Please draw a cover for the servomotor at a robot's elbow, 200 a year. It keeps off weld spatter and dust and will be painted with the arm. No mould may cost more than 8,000 euros.

Zero is the elbow axis on the housing's flat mounting face; x is forward, z up, and y out from the face.
- Motor: 80 mm square, centred at x −90, z 0, reaching y 125.
- The housing has two M4 threads, 7 mm usable, at x −24 and z −32 and +28. There is no room for screws on the other sides.
- The motor's lead leaves forward at y 105, z 0. Its plugs need a 20 mm hole, which a grommet then closes.
- The arm's cables come out of the housing on the elbow axis, in a bundle 14 mm thick, and must stay free.
- A thick hose passes behind, so nothing may reach further back than x −165.

The cover must come off with the motor in place.

A closed box 132 mm deep at this volume suits sand casting in A356 round one core. The pattern is cheap and the part takes paint like the arm.

The cavity leaves 2.5 to 3.5 mm above, below and behind the motor and 3 mm beyond its end, under a 4 mm end wall. Its forward part reaches out to the 20 mm cable hole, so the lead can turn before it leaves. The outside is widest 112 mm from the rim and shrinks both ways from there, so the pattern draws. It reaches back to x −141, clear of the hose, and forward to x −9.5, which leaves 2.5 mm to the arm's cables. Rim and end are faced.

Both screws sit in the solid front part. Each head rests 23 mm above the rim at the bottom of a 10 mm bore that is open to the end face. An M4 x 30 then uses the full 7 mm of thread, and a long key reaches it from outside. The cover slides straight off over the motor.

The part in FreeCAD (millimetres):

```python
"""J3 motor cover. J3 is the robot's elbow. The origin is on its axis, 20 mm inside the housing: the mounting face lies at Y = 20, so the brief's y is Y - 20."""

import math
import FreeCAD as App
import Part
from FreeCAD import Vector

J3_MOTOR_Y = 20
J3_COVER_SCREWS = [(-24, -32), (-24, 28)]
CLEAR = {3: 3.4, 4: 4.5, 5: 5.5, 6: 6.6, 8: 9, 10: 11, 12: 13.5, 16: 17.5}


def outline(corners, y):
    """A wire at that Y through corners (x, z) or (x, z, radius)."""
    points, ends = [Vector(c[0], y, c[1]) for c in corners], []
    for k, corner in enumerate(corners):
        p, radius = points[k], corner[2] if len(corner) > 2 else 0
        if not radius:
            ends.append((p,))
            continue
        a = (points[k - 1] - p).normalize()
        b = (points[(k + 1) % len(points)] - p).normalize()
        half = a.getAngle(b) / 2
        middle = (a + b).normalize()
        ends.append((p + a * (radius / math.tan(half)), p + middle * (radius / math.sin(half) - radius), p + b * (radius / math.tan(half))))
    edges = []
    for here, following in zip(ends, ends[1:] + ends[:1]):
        if len(here) == 3:
            edges.append(Part.Arc(*here).toShape())
        if (following[0] - here[-1]).Length > 1e-6:
            edges.append(Part.LineSegment(here[-1], following[0]).toShape())
    return Part.Wire(edges)


J3_CABLE = (125, 0)
J3_COVER_LEVELS = (J3_MOTOR_Y, 132, 152)


def j3_cover_blank():
    """Outside and core, with stock on rim and top."""
    shape = lambda grow, y: outline([(-136 - grow, -46 - grow, 12), (0.7 * grow - 13, -50 - 2 * grow, 12), (0.7 * grow - 13, 44 + 2 * grow, 16), (-92, 45 + grow, 30), (-136 - grow, 44.5 + 0.7 * grow, 14)], y)
    rim_level, widest, top = J3_COVER_LEVELS
    start, end = rim_level - 2, top - 4
    profile = outline([(-133.5, -43, 9), (-36, -43, 9), (-36, -20), (-16, -20, 4), (-16, 16, 4), (-36, 16), (-36, 42.5, 9), (-133.5, 42.5, 9)], start)
    core = Part.Face(profile).extrude(Vector(0, end - start, 0))
    core = core.makeFillet(3, [e for e in core.Edges if e.CenterOfMass.y > end - 0.01])
    outside = Part.makeLoft([shape(1.5, start), shape(5, widest), shape(1, top + 2)], True, True)
    return outside, core


outside, core = j3_cover_blank()
cover = outside.cut(core)
cover = cover.common(Part.makeBox(160, J3_COVER_LEVELS[2] - J3_MOTOR_Y, 160, Vector(-160, J3_MOTOR_Y, -80)))

# Counterbored screw holes
for x, z in J3_COVER_SCREWS:
    cover = cover.cut(Part.makeCylinder(CLEAR[4] / 2, 23, Vector(x, J3_MOTOR_Y, z), Vector(0, 1, 0)))
    cover = cover.cut(Part.makeCylinder(10 / 2, 120, Vector(x, J3_MOTOR_Y + 23, z), Vector(0, 1, 0)))

# the motor's lead passes with its plugs
cover = cover.cut(Part.makeCylinder(20 / 2, 14, Vector(-5, *J3_CABLE), Vector(-1, 0, 0)))

result = cover
Part.show(result)
```
